- Provides the threads for three M10 screws that hold a corner panel's door edge to a frame rail of an outdoor generator canopy.
- Datum: the canopy's corner (x) and the rail's outer flange (z). Screws at x 550, z 35 and 150, and at x 662, z 150.
- The rail is a channel 185 high and 5 thick. Inside, its web is flat from z 11 to 174. The screws reach 18 behind the web.
- A 3 mm sheet closes the channel at x 664. Above z 132 it is cut away for 22 from the web.
- The screws go in from outside with the engine already in place, so a loose nut behind the rail would be hard to hold.
- In a gust of 15 m/s the door's hinge pulls on this corner with up to 0.5 kN.
- Four rails, left and right-handed, take one each: 800 a year.

Three threads must wait behind the rail, because a loose nut is hard to hold there. The 5 mm web alone would give M10 only 3.3 turns, so I weld an 8 mm plate behind it, which gives 5.3.

The plate is an L, 142 x 145 overall, with limbs 30 wide. That leaves 10 mm of steel round each thread, and one piece keeps all three at their pitch. Its edges run from z 20 to 165, on the flat of the web and clear of the bends. The level limb starts at z 135, so it passes through the closing sheet's cut-out with 3 mm below it.

It is laser-cut from S235, which welds to the rail, then drilled and tapped right through. With no front or back, the same plate serves left and right-handed rails. Powder coat keeps rust off; the threads are masked.

CAD program (OpenSCAD, mm):

```openscad
// Short nut plate.

$fn = 96;

BOLT_ROWS = [35, 150];
PANEL_BOLT = 550;
JAMB_BOLT = 662;
TAPPED_T = 8;
NUT_PLATE_W = 30;

BOLT_D = 10;
CORNER_R = 4;
INNER_R = 6;

bolts = [
    [PANEL_BOLT, BOLT_ROWS[0]],
    [PANEL_BOLT, BOLT_ROWS[1]],
    [JAMB_BOLT, BOLT_ROWS[1]]
];

left = PANEL_BOLT - NUT_PLATE_W / 2;
stem = PANEL_BOLT + NUT_PLATE_W / 2;
low = BOLT_ROWS[0] - NUT_PLATE_W / 2;
under = BOLT_ROWS[1] - NUT_PLATE_W / 2;
top = BOLT_ROWS[1] + NUT_PLATE_W / 2;
right = JAMB_BOLT + NUT_PLATE_W / 2;

module outline() {
    offset(r = -INNER_R) offset(delta = INNER_R)
        offset(r = CORNER_R) offset(delta = -CORNER_R)
            polygon([
                [left, low], [stem, low], [stem, under],
                [right, under], [right, top], [left, top]
            ]);
}

rotate([90, 0, 0])
    linear_extrude(height = TAPPED_T, center = true)
        difference() {
            outline();
            for (p = bolts)
                translate(p) circle(d = BOLT_D);
        }
```
